A data lead climbs the front of a hospital trolley to a screen at the top. It needs a smooth guard that can be wiped.

- Datum: the guard's lower end, on its axis; z up, y rearward.
- The lead is 6 mm thick, enters from below and leaves at z 726, pointing rearward, at about y 84.
- Two clips hold the guard at z 13 and z 566. Each is 18 mm high with a 16.2 mm round hole, and is glued to the guard with epoxy.
- A plastic bush lines each end, so that the cut edge can't chafe the lead. Its 13.8 mm spigot goes 8 mm into the guard, and its own bore is 10 mm.
- Tray rims pass 12 mm behind the axis, the highest at z 668.
- It carries only the lead, plus knocks from hands and boxes.
- Wiped daily with disinfectant.
- 10 a year.

The clips' holes call for a round tube 16 mm outside, which passes the tray rims with 4 mm to spare. A 1 mm wall leaves a 14 mm bore, which takes the end bushes. Their 10 mm is ample for drawing a 6 mm lead through one bend, though not for its plug. The plug is soldered on afterwards.

I choose aluminium 6061-T4: light at the top of a trolley, and soft enough in this temper to bend cold. Powder coating gives it a surface that bears wiping. At 0.06 to 0.1 mm thick, it also brings the tube to between 16.12 and 16.2 mm, which leaves almost no play in the clips' 16.2 mm holes. I therefore ask the clips' designer for 16.5 mm holes. They give the coated tube 0.3 to 0.38 mm of play, enough for the clips to slide on, and the epoxy fills the gap.

The tube rises straight for 684 mm, turns once to the rear and ends after a further 42 mm of straight. The bend's centreline radius is 42 mm, the tightest that this tube bears. It brings the outlet to z 726, y 84. There the tube's underside is 50 mm above the highest tray rim.

The part in FreeCAD (millimetres):

```python
"""Conduit."""

import math

import FreeCAD as App
import Part
from FreeCAD import Vector

CONDUIT_D = 16
CONDUIT_WALL = 1
CONDUIT_Z = 272
CONDUIT_TOP = 998
CONDUIT_R = 42  # the tightest bend that the tube bears


def tube(path, d, wall):
    first = path.Edges[0]
    start = first.valueAt(first.FirstParameter)
    direction = first.tangentAt(first.FirstParameter)

    def rod(radius):
        profile = Part.Wire(Part.makeCircle(radius, start, direction))
        return path.makePipeShell([profile], True, False)

    return rod(d / 2).cut(rod(d / 2 - wall))


h = CONDUIT_TOP - CONDUIT_Z

bend_start = Vector(0, 0, h - CONDUIT_R)
bend_end = Vector(0, CONDUIT_R, h)
s = CONDUIT_R * math.sqrt(0.5)
bend_mid = Vector(0, CONDUIT_R - s, h - CONDUIT_R + s)

path = Part.Wire([
    Part.LineSegment(Vector(0, 0, 0), bend_start).toShape(),
    Part.Arc(bend_start, bend_mid, bend_end).toShape(),
    Part.LineSegment(bend_end, Vector(0, 2 * CONDUIT_R, h)).toShape(),
])

result = tube(path, CONDUIT_D, CONDUIT_WALL)
Part.show(result)
```
